A nylon control horn stands on each foam control surface of a small plane. Its foot is too small to hold in foam by itself; this part has to secure it.

Datum: the hinge line, on the surface's face, measured aft.

- Horn's foot: 10 mm long, from 4 to 14 mm aft, 14 mm wide, sunk flush in the foam.
- Horn's blade: 2 mm thick, fore and aft on the centre line. It leans forward to 2.4 mm ahead of the hinge line, so a plate whose slot is closed and starts behind the bevelled nose can't go over it.
- The surface is 25 mm deep; the foam's bevelled nose takes up to the first 3 mm.
- Load: 16 N fore or aft, as high as 16.5 mm above the face.
- The other face of the surface must stay smooth.
- Four per plane, 16,000 a year.

The horn's pull is a tipping load: 16 N × 16.5 mm = 264 N mm. On the 10 × 14 mm foot alone that is 264 / (14 × 10² / 6) = 1.1 MPa at its edge, a lot for foam. A plate 18 mm long and 28 mm wide brings it to 264 / (28 × 18² / 6) = 0.17 MPa.

The pad is laser-cut from 1.5 mm plywood. It starts 4 mm aft, clear of the bevelled nose, and ends at 22 mm, inside the surface.

A slot 2.2 mm wide and 10 mm long opens at its front edge. The pad slides forward round the blade, under the lean of the horn, and traps the foot in its recess. About 360 mm² of it is glued to the foam around the foot. The foot is glued too, to the foam below and to the pad above. The 0.17 MPa counts on that: with the pad's own glue alone, its front edge would pull at 0.30 MPa. The slot is open in front, so this glue also keeps the foot from sliding forward: 16 N on the 118 mm² between foot and pad is 0.14 MPa. Nothing needs to pass through to the other face.

The part in CadQuery (millimetres):

```python
"""Horn pad. It slides from aft round the horn's blade, and shuts the horn's foot into the surface."""

import cadquery as cq

PAD_PLY = 1.5  # the plywood sheet
PLAY = 0.2  # of a tab in its slot, and of what slides in foam
HORN_T = 2
HORN_FOOT_X = (4, 14)
PAD_X, PAD_L = (4, 22), 28


def both_sides(half):
    """The outline whose one side is these (x, half width)."""
    return [(x, -y) for x, y in half] + half[::-1]


slot = (HORN_T + PLAY) / 2

result = (
    cq.Workplane("XY")
    .polyline(both_sides([(HORN_FOOT_X[1], slot), (PAD_X[0], slot), (PAD_X[0], PAD_L / 2), (PAD_X[1], PAD_L / 2)]))
    .close()
    .extrude(PAD_PLY)
)
```
